- One of two cheeks that take a hydraulic cylinder's push into the cross tube of a scissor lift.
- Datum: the rod's 30 mm pin, with x toward the tube and y up, square to the tube's walls.
- Tube: 177.8 mm along x and 127 mm high, wall 9.5 mm, outer corner radius 19 mm. Its near face is at x = 167 and its top at y = -41.
- The rod's eye is 40 mm wide; the two cheeks stand 43 mm apart.
- Worst push, with the relief valve open: 23.4 kN a cheek. It turns from 33° to 88° above x as the lift rises.
- A keeper plate locks the pin with two M8 screws, 54 mm apart, on a line 24 mm from the pin's axis, in the direction 25° below x.
- 160 are needed each year.

A lug welded to one face of the tube would bend that wall with every lift. This plate instead has a notch that fits round three of the tube's corners. Its load enters along the walls and ends on none of them.

It is laser-cut from 19.05 mm S355. The pin presses on it with 23,400/(30 × 19.05) = 41 MPa. The plate is stressed most part-way up, when the push stands 53° above x. Just ahead of the tube, 147 mm from the pin along x, the plate is 187 mm deep and its middle lies 82 mm below the pin. There bending puts 35 MPa on the top edge and the push along x adds 4 MPa, 39 MPa in all.

The nose has a radius of 40 mm round the pin. The plate has to slide onto the tube from the end before welding. A rolled tube may be 1% over its nominal size, which is 1.8 mm on the long side; with only 0.2 mm to spare, the plate would then not go on. So the notch is 180.3 × 129.5 mm, 2.5 mm over the nominal size each way. Its corners have the tube's own radius, so that they clear a large tube too. The weld's legs are made larger by the gap that is left. The lips under and behind the tube are 6 mm wide, as less than 5 mm would be too narrow for that weld. Welding pulls the cheeks out of line, so the pin hole is cut small and bored through the pair afterwards. The keeper's screws go into threads in the plate.

The model, in FreeCAD:

```python
"""Rod lug. It wraps three corners of the cross tube, so that its load runs along the walls and ends on none. The origin is the rod's pin."""

import math
import FreeCAD as App
import Part
from FreeCAD import Vector

T10 = 9.53
T19 = 19.05
NOTCH_PLAY = 2.5  # over the tube's nominal length and height, as a rolled tube may be 1% over size
SIDES = (-1, 1)
ARM_H = 101.6
KEEPER_BITE = 5
KEEPER_W = 28
KEEPER_BOLT = 27
BOX_U, BOX_L, BOX_H, BOX_T = 35, 177.8, 127, T10  # the cross tube: its near face's distance along x from the scissor's centre pin, its length along x, its height and its wall
BOX_TOP = BOX_H - ARM_H / 2
ROD_PIN = (-132, 117)
SMALL_PIN_D = 30
ROD_KEEPER_ANGLE = -25  # degrees from x


def circles(holes):
    return [Part.makeCylinder(d / 2, T19, Vector(x, y, -T19 / 2)) for x, y, d in holes]


def window(x, y, w, h, r):
    box = Part.makeBox(w, h, T19, Vector(x - w / 2, y - h / 2, -T19 / 2))
    return box.makeFillet(r, [e for e in box.Edges if abs(e.CenterOfMass.z) < 0.001])


def nosed(radius, points):
    """A lug's outline: from a round nose at the origin, anticlockwise through points, and back."""
    def touch(p, turn):
        return math.atan2(p[1], p[0]) + turn * math.acos(radius / math.hypot(*p))

    def on_nose(a):
        return Vector(radius * math.cos(a), radius * math.sin(a), 0)

    a, b = touch(points[-1], 1), touch(points[0], -1)
    start, end = on_nose(b), on_nose(a)
    middle = on_nose(a + (b - a) % (2 * math.pi) / 2)
    sides = Part.makePolygon([start] + [Vector(x, y, 0) for x, y in points] + [end])
    nose = Part.Arc(end, middle, start).toShape()
    return Part.Face(Part.Wire(sides.Edges + [nose]))


def keeper_holes(pin_d, angle=0):
    """Where a keeper's screws stand round a pin, when it lies on the side that angle points to."""
    turn = App.Rotation(Vector(0, 0, 1), angle)
    points = [turn.multVec(Vector(pin_d / 2 - KEEPER_BITE + KEEPER_W / 2, s * KEEPER_BOLT, 0)) for s in SIDES]
    return [(p.x, p.y) for p in points]


def lug_holes(pin_d, angle):
    return [(0, 0, pin_d)] + [(x, y, 8) for x, y in keeper_holes(pin_d, angle)]


face, top = BOX_U - ROD_PIN[0], BOX_TOP - ROD_PIN[1]
foot, rear, wrap = top - BOX_H - NOTCH_PLAY / 2 - 6, face + BOX_L + NOTCH_PLAY / 2 + 6, 2 * BOX_T + 6

outline = nosed(40, [(face - 20, foot), (face + wrap, foot), (face + wrap, top - wrap), (rear, top - wrap), (rear, top + 12)])
outline.translate(Vector(0, 0, -T19 / 2))
part = outline.extrude(Vector(0, 0, T19))
part = part.cut(window(face + BOX_L / 2, top - BOX_H / 2, BOX_L + NOTCH_PLAY, BOX_H + NOTCH_PLAY, 2 * BOX_T))
for hole in circles(lug_holes(SMALL_PIN_D, ROD_KEEPER_ANGLE)):
    part = part.cut(hole)

result = part
Part.show(result)
```
